- Backs up the plastic blade disc of a robotic mower where it is screwed to its hub.
- Datum: the spindle axis and the disc's underside.
- The disc is glass-filled nylon, 3 mm thick. Its underside is flat out to 32 mm radius, and its bore is 12.1 mm.
- Three M4 screws from below pass through 4.3 mm holes on a 20 mm circle. Their heads are 8 mm across, and each clamps with about 1 kN.
- The hub's own M5 screw, with a 10 mm washer, sits in the middle. It must clamp the hub alone and be free of this part.
- Turns at 2,900 rpm in wet grass and grit.
- 20,000 a year.

Nylon creeps under a screw head. An 8 mm head over a 4.3 mm hole has 36 mm², so 1 kN would press with 28 MPa and the clamping would fade. A steel ring spreads the three forces over about 650 mm² of disc: 3,000 / 650 = 4.6 MPa on average.

The ring is 32 mm across, which leaves 3.8 mm of steel outside the screw holes and stays well within the flat. It is 1.5 mm thick. The 10.5 mm hole in the middle lets the 10 mm washer through, so the hub's screw never bears on the plate. Between that hole and the screw holes 2.6 mm remain.

All edges and holes are round and concentric or evenly spaced, so the plate adds no imbalance. One stroke of a compound die blanks it from DC01 sheet. Tumbling takes off the burr that would dig into the nylon, and zinc slows the rust.

The model, in FreeCAD:

```python
"""Centre plate; z = 0 is its lower face, under the screws' heads, and the disc's underside lies on its top at z = 1.5."""

import math

import FreeCAD as App
import Part
from FreeCAD import Vector

CLEAR_D = 4.3
DISC_SCREW_R = 10
CENTRE_PLATE_D = 32
CENTRE_PLATE_T = 1.5
HUB_WASHER = (10, 5.3, 1)


def round_about(radius, count, start=0):
    """Places evenly spaced on a circle."""
    angles = [math.radians(start + 360 * k / count) for k in range(count)]
    return [Vector(radius * math.cos(a), radius * math.sin(a), 0) for a in angles]


DISC_SCREWS, CENTRE_HOLE_D = round_about(DISC_SCREW_R, 3, 60), HUB_WASHER[0] + 0.5

plate = Part.makeCylinder(CENTRE_PLATE_D / 2, CENTRE_PLATE_T)
holes = [Part.makeCylinder(CENTRE_HOLE_D / 2, CENTRE_PLATE_T)]
holes += [Part.makeCylinder(CLEAR_D / 2, CENTRE_PLATE_T, p) for p in DISC_SCREWS]

result = plate.cut(holes)
Part.show(result)
```
